Needed: the clockwise propeller (seen from above) for a 7-inch quadcopter with two rotors of each hand.

- Diameter 7 inches. The next rotor's axis is 188 mm away.
- It sits on a serrated metal face 13 mm across, on a 5 mm shaft. The M5 thread runs from 5 to 14 mm above that face.
- A nut, 5.6 mm high with an 11 mm flange, clamps it and needs full thread.
- The motor gives up to 0.31 N m at 21,500 rpm. The goal is 25 N of thrust.
- Pilots break propellers often, so it must be cheap and bend before it shatters.
- 20,000 a year with new craft, before spares.

Cheap, tough and twisted in every section: that points to injection moulding in polycarbonate. Three blades, 177.8 mm across, have about 4 inches of pitch, which suits a motor with high speed and little torque.

Spin loads it most. A 2 g blade centred at 41 mm pulls with 415 N at 2,250 rad/s, or 17 MPa over about 24 mm² near the root. The sections thicken toward the hub and wrap round it as a fillet. They thin to about 1.2 mm outboard, and over the last 10 mm the leading edge sweeps back to a point.

The hub is 13 mm across and 7.5 mm high, so the nut ends 0.9 mm below the thread's end. Three pockets in its underside, between the roots, keep the walls even and limit sinking. The bore is 5.1 mm, with about 0.6° of draft below its top 1.5 mm, where the gate is drilled out.

The part in CadQuery (millimetres):

```python
"""Propeller CW."""

import math
import cadquery as cq

BLADES, HUB_D, HUB_H, HUB_BORE, DRAFT = 3, 13, 7.5, 5.1, 1
GATE_T = 1.5  # the mould's gate is a disc across the top of the bore, which is drilled out
CORE_R, CORE_W, CORE_ARC, CORE_DEPTH, CORE_END_R = 4.5, 1.4, 36, 5.8, 0.5  # pockets in the hub's underside, between the blades' roots
CAMBER, TAIL_SHARE, FOIL_POINTS = 0.035, 0.25, 12  # the trailing edge is this share of the thickness
TAIL_LAND, BLADE_STEP = 0.3, 3.6  # the least trailing edge, and the longest step between two sections
BLADE_WALL, TAIL_RUN = 1.3, 1.2  # polycarbonate fills no wall under 1 mm: the outer sections stay that thick between a round nose, a wedge at the tail and the point
BLADE = [
    (3, 4.6, 5.2, -4.6, 1.8, 4.4, 0),
    (4.5, 5, 5.2, -5, 1.8, 5.2, 0.6),
    (5.8, 5.3, 5.3, -5.3, 1.7, 5.4, 1),
    (6.8, 5.1, 5.5, -5.1, 1.6, 4.1, 1),
    (7.8, 5, 5.7, -5, 1.5, 3.4, 0.8),
    (9.2, 5, 5.9, -5.1, 1.3, 3.1, 0.45),
    (11, 5.2, 6.1, -5.5, 1, 2.9, 0),
    (16, 5.7, 6.6, -6.7, 0.2, 2.6, 0),
    (23, 6.8, 6.9, -8.5, -0.8, 2.3, 0),
    (33, 7.9, 6.9, -9.7, -1.1, 2, 0),
    (46, 8.5, 6.6, -9.5, -0.3, 1.7, 0),
    (60, 8.3, 5.9, -7.2, 1.2, 1.4, 0),
    (72, 7.4, 5.2, -4.9, 2.3, 1.3, 0),
    (79, 6.2, 4.7, -3.7, 2.7, 1.2, 0),
    (83, 4.6, 4.3, -3.3, 2.8, 1.2, 0),
    (86, 1.8, 3.7, -3.4, 2.8, 1.1, 0),
    (88, -1.7, 3.1, -3.8, 2.7, 1, 0),
    (88.9, -3.7, 2.7, -4.2, 2.6, 0.3, 0),
]


def section(corners):
    """Half section (radius, z) of a round piece."""
    return cq.Workplane("XZ").polyline(corners).close()


def blade_rows():
    """The blade's rows with more between them, on curves that never overshoot: a loft through uneven sections bulges."""
    rates = [[(v - u) / (b[0] - a[0]) for u, v in zip(a, b)] for a, b in zip(BLADE, BLADE[1:])]
    slopes = [rates[0], *([2 * p * q / (p + q) if p * q > 0 else 0 for p, q in zip(a, b)] for a, b in zip(rates, rates[1:])), rates[-1]]
    rows = []
    for a, b, start, end in zip(BLADE, BLADE[1:], slopes, slopes[1:]):
        span, count = b[0] - a[0], math.ceil(math.dist(a[:2], b[:2]) / BLADE_STEP)
        for t in (k / count for k in range(count)):
            rows.append([u + (v - u) * t * t * (3 - 2 * t) + span * t * (1 - t) * (p * (1 - t) - q * t) for u, v, p, q in zip(a, b, start, end)])
    return rows + [BLADE[-1]]


def mean_line(row, along):
    """y and z of an aerofoil's cambered mean line, from its trailing edge (0) to its nose (1)."""
    _, lead_y, lead_z, trail_y, trail_z, *_ = row
    chord = math.hypot(lead_y - trail_y, lead_z - trail_z)
    return trail_y + along * (lead_y - trail_y), trail_z + along * (lead_z - trail_z) + 4 * CAMBER * chord * along * (1 - along)


def blade_line(row, side):
    """Points of an aerofoil from its trailing edge to its round nose: its back (1) or its face (-1)."""
    radius, lead, _, trail, _, thick, wrap = row
    land, wall, points = max(TAIL_SHARE * thick, TAIL_LAND), min(BLADE_WALL, thick), []
    for k in range(FOIL_POINTS + 1):
        along = math.sin(math.pi / 2 * k / FOIL_POINTS)
        y, z = mean_line(row, along)
        foil = math.sqrt(1 - along) * (land + 2.6 * along * (thick - 0.6 * land))  # greatest a third of the chord behind the nose
        wedge, nose = land + wall * along * (lead - trail) / TAIL_RUN, math.sqrt(2 * wall * (1 - along) * (lead - trail))
        depth = max(foil, min(wedge, wall, nose))
        back = wrap * (HUB_D / 2 - math.sqrt(HUB_D ** 2 / 4 - y ** 2)) if wrap else 0
        points.append(cq.Vector(radius - back, y, z + side * depth / 2))
    return points


def blade_section(row):
    points = blade_line(row, 1) + blade_line(row, -1)[-2::-1]
    spline = cq.Edge.makeSpline(points, parameters=list(range(len(points))))
    return cq.Wire.assembleEdges([spline, cq.Edge.makeLine(points[-1], points[0])])


def make_pocket():
    inner, outer = CORE_R - CORE_W / 2, CORE_R + CORE_W / 2
    c, s = math.cos(math.radians(CORE_ARC / 2)), math.sin(math.radians(CORE_ARC / 2))
    return (
        cq.Workplane("XY")
        .moveTo(outer * c, -outer * s)
        .threePointArc((outer, 0), (outer * c, outer * s))
        .tangentArcPoint((inner * c, inner * s), relative=False)
        .threePointArc((inner, 0), (inner * c, -inner * s))
        .tangentArcPoint((outer * c, -outer * s), relative=False)
        .close()
        .extrude(CORE_DEPTH, taper=DRAFT)
        .faces(">Z")
        .edges()
        .fillet(CORE_END_R)
    )


def make_propeller_ccw():
    lean, bore = HUB_H / 2 * math.tan(math.radians(DRAFT)), HUB_BORE / 2
    blade = cq.Solid.makeLoft([blade_section(row) for row in blade_rows()])
    blades = cq.Workplane("XY").newObject(
        [blade.rotate(cq.Vector(0, 0, 0), cq.Vector(0, 0, 1), k * 360 / BLADES) for k in range(BLADES)]
    )
    pocket = make_pocket()

    hub = section([(0, 0), (HUB_D / 2 - lean, 0), (HUB_D / 2, HUB_H / 2), (HUB_D / 2 - lean, HUB_H), (0, HUB_H)]).revolve(360, (0, 0, 0), (0, 1, 0))
    core = section([(0, 0), (bore + lean, 0), (bore, HUB_H - GATE_T), (bore, HUB_H), (0, HUB_H)]).revolve(360, (0, 0, 0), (0, 1, 0))
    propeller = hub.union(blades).cut(core)
    for k in range(BLADES):
        propeller = propeller.cut(pocket.rotate((0, 0, 0), (0, 0, 1), (2 * k + 1) * 180 / BLADES))
    return propeller


result = make_propeller_ccw().mirror("XZ")
```
